Behind the sliding bumper of a robot vacuum cleaner, a sprung lever on each side holds the bumper forward and reports a knock to a light barrier.

Origin at the pivot, a fixed post 5.5 mm across; x outward, y to the rear, z up from the lever's middle height.

- Bumper: its inner wall is a cylinder of 170 mm radius about (−60, 133). It moves 5 mm to the rear, and rocks 1° each way about its guide at (−60, −5).
- Light barrier: its beam runs along y at x −6.7, in a slot from y 24.8 to 29.2 and z −10 to −3.6. It must be cut within the first 1.5 mm of bumper travel.
- Spring: 4.5 mm outside, 3.6 mm inside, 22.5 mm free, 0.6 N/mm, seated at (−20, 15) and pushing along +x. Preload 2 to 3 N.
- Rest stop: a chassis rib with its face at x 4.9 at its foot (z −13); its 0.6° draft brings the face to x 5.04 at z 0.
- The other side is a mirror image; one tool should serve both.
- Dry running, dusty; 600,000 a year.

One tool for both hands means a piece that is the same above and below its middle plane: turned over, it becomes the other lever. The mould parts in that plane. Acetal slides on the post and the bumper without grease.

The hub's 5.7 mm bore leaves 0.2 mm on the post. One arm, 3.6 mm wide, ends in a 6 mm round tip on the bumper's wall. The other runs to the rear, with a 3 mm peg that centres the spring. The spring is 18.2 mm long there: 4.3 mm × 0.6 N/mm = 2.6 N.

The arms are 6 mm high and pass over the light barrier. Only the flag is 16 mm high, so it dips into the slot. Its edge stands 0.8 mm from the beam and cuts it after about 1 mm of bumper travel. The flag sits 0.6 mm behind the slot's middle, because it swings forward as it moves. Its other end is the heel that rests on the rib.

CAD program (CadQuery, mm):

```python
"""Bump lever. The same both ways up, so it serves either side."""

import math
import cadquery as cq

DRAFT = 0.6
THICK = 3
BODY_Z = 15
RIB_T = 2.2
BUMPER_R = 173.3
BUMPER_Y = -3
BUMPER_WALL = THICK
LEVER, LEVER_Z, LEVER_H, LEVER_TOUCH, LEVER_TIP_D = (60, -136), 36, 6, 34.5, 6
LEVER_SPRING_Y = -121
LEVER_RIB_X = 66
BEAM, FLAG_GAP, FLAG_OFFSET = (53.3, -109), 0.8, 0.6  # the flag travels 4.1 when the bumper slides, and 1.4 when it only rocks


def polar(r, angle, centre=(0, 0)):
    return centre[0] + r * math.cos(math.radians(angle)), centre[1] + r * math.sin(math.radians(angle))


def ahead(r, angle, y=0):
    """The point at radius r, so many degrees to the left of straight ahead."""
    return polar(r, angle - 90, (0, y))


def rect(x0, x1, y0, y1, height):
    """A drafted block on the middle plane."""
    return (
        cq.Workplane("XY")
        .center((x0 + x1) / 2, (y0 + y1) / 2)
        .rect(x1 - x0, y1 - y0)
        .extrude(height, taper=DRAFT)
    )


def disc(d, height, at=(0, 0), lean=DRAFT):
    """A drafted disc on the middle plane; a negative lean widens it upward, for a hole."""
    top = d / 2 - height * math.tan(math.radians(lean))
    return cq.Workplane(obj=cq.Solid.makeCone(d / 2, top, height, cq.Vector(*at, 0)))


def bumper_r(z, inset=0):
    return BUMPER_R - inset - (z - BODY_Z) * math.tan(math.radians(DRAFT))


LEVER_TIP = tuple(v - o for v, o in zip(ahead(bumper_r(LEVER_Z, BUMPER_WALL) - LEVER_TIP_D / 2 - 0.02, LEVER_TOUCH, BUMPER_Y), LEVER))
LEVER_W = 3.6

flag = BEAM[1] - LEVER[1] + FLAG_OFFSET  # toward the rear of the sensor's slot, as it swings forward
heel = LEVER_RIB_X - RIB_T / 2 + 0.1 - LEVER[0]  # stops on the rib, so that the other lever's spring can set a rocked bumper straight

reach = math.hypot(*LEVER_TIP)
arm = (
    cq.Workplane(cq.Plane(origin=(0, 0, 0), xDir=(*LEVER_TIP, 0), normal=(0, 0, 1)))
    .center(reach / 2, 0)
    .rect(reach, LEVER_W)
    .extrude(LEVER_H / 2, taper=DRAFT)
)

# the half above the middle plane
half = (
    disc(9.5, LEVER_H / 2)
    .union(arm)
    .union(disc(LEVER_TIP_D, LEVER_H / 2, LEVER_TIP))
    .union(rect(-LEVER_W / 2, LEVER_W / 2, 0, flag + 0.5, LEVER_H / 2))
    .cut(disc(5.7, LEVER_H / 2, lean=-DRAFT))
    .cut(disc(2.4, LEVER_H / 2, LEVER_TIP, lean=-DRAFT))
    .union(rect(BEAM[0] - LEVER[0] + FLAG_GAP, heel, flag - 0.8, flag + 0.8, 8))  # cuts the beam in the first fifth of the bumper's stroke, or at a knock from the side
)

# the spring's peg
peg = (
    cq.Workplane("YZ")
    .center(LEVER_SPRING_Y - LEVER[1], 0)
    .circle(3 / 2)
    .extrude(-LEVER_W / 2 - 2.5)
)

result = half.mirror("XY", union=True).union(peg)
```
